This panel carries the tool's air and signal connections at the back of a robot. It stays in place when the controller below it is drawn out.

Datum: the back's centre line and the mounting face.
- The base's back is flat, 140 mm wide, and reaches 305 mm high at its sides.
- Its opening is 100 mm wide and ends about 292 mm high.
- The controller's panel below ends at 224 mm. Its nearest socket has a 20 mm head, 38 mm left of the centre line (seen from behind) at a height of 210 mm.
- Four M4 threads: 56 mm either side of the centre line, at heights of 236 and 282 mm.
- To carry: one M12 signal feed-through with a 16 mm head, one union for 4 mm tube and two for 6 mm tube. The unions have M12 threads and 15 mm heads. Each part has a 15 mm nut behind, and at least 10 mm of length under its head.
- Plugs and tubes are fitted by hand, so fingers need room.
- The motors' 320 V leads pass behind the panel, so it must be earthed. The base is.
- Dry factory air; 1,000 a year.

Everything here is a hole in a flat plate, so I laser-cut it from 2 mm DC01 steel and powder-coat it. Two millimetres under a nut leaves ample thread on each fitting and holds firm when a plug is pushed home.

The powder coat insulates the plate, and with all four screw seats coated nothing would surely earth it. So a 10 mm circle round the upper left screw hole (seen from behind) is masked on the outside, and that screw has a toothed washer under its head. The washer bites into the bare steel, and the screw bonds the plate to the base. I ask the base's designer to keep the thread of that hole free of paint.

The plate is 124 × 75 mm, from 225 to 300 mm high. It clears the controller's panel by 1 mm, so that one can leave without this one being loosened, and it overlaps the opening at the sides and the top. Four 4.5 mm holes meet the threads.

The fittings go in 12.3 mm holes. The two 6 mm unions sit low, 36 and 40 mm either side of the centre. The 4 mm union is high on one side and the signal socket at mid-height on the other. The closest two heads on the plate are 12 mm apart, enough for fingertips. The controller's socket below comes within 8.6 mm of the left 6 mm union's head, but the tube is thinner than its union and has 13 mm free beside it. The outermost nut still lies inside the 100 mm opening.

The part in CadQuery (millimetres):

```python
"""User panel, laid flat: x counts from the back's centre line, y is the height over the robot's mounting face, and z = 0 lies on the base's back."""

import cadquery as cq

REAR_HALF = 62
USER_Z = (225, 300)
REAR_T = 2
REAR_SCREW_Y = 56
SOCKETS = {"User socket": (12, [(-25, 259)]), "Small air union": (12, [(24, 280)]), "Air union": (12, [(36, 236), (-40, 236)])}
CLEARANCE = {4: 4.5}
SIDES = (-1, 1)

low, high = USER_Z

# Powder-coated, but for a 10 mm circle on the outside round the upper left screw hole, where a toothed washer earths the plate
panel = (
    cq.Workplane("XY")
    .center(0, (low + high) / 2)
    .rect(2 * REAR_HALF, high - low)
    .extrude(REAR_T)
    .edges("|Z")
    .fillet(5)
    .faces(">Z")
    .workplane(origin=(0, 0, 0))
    .pushPoints([(side * REAR_SCREW_Y, z) for z in (236, 282) for side in SIDES])
    .hole(CLEARANCE[4])
)

for thread, places in SOCKETS.values():
    panel = panel.faces(">Z").workplane(origin=(0, 0, 0)).pushPoints(places).hole(thread + 0.3)

result = panel
```
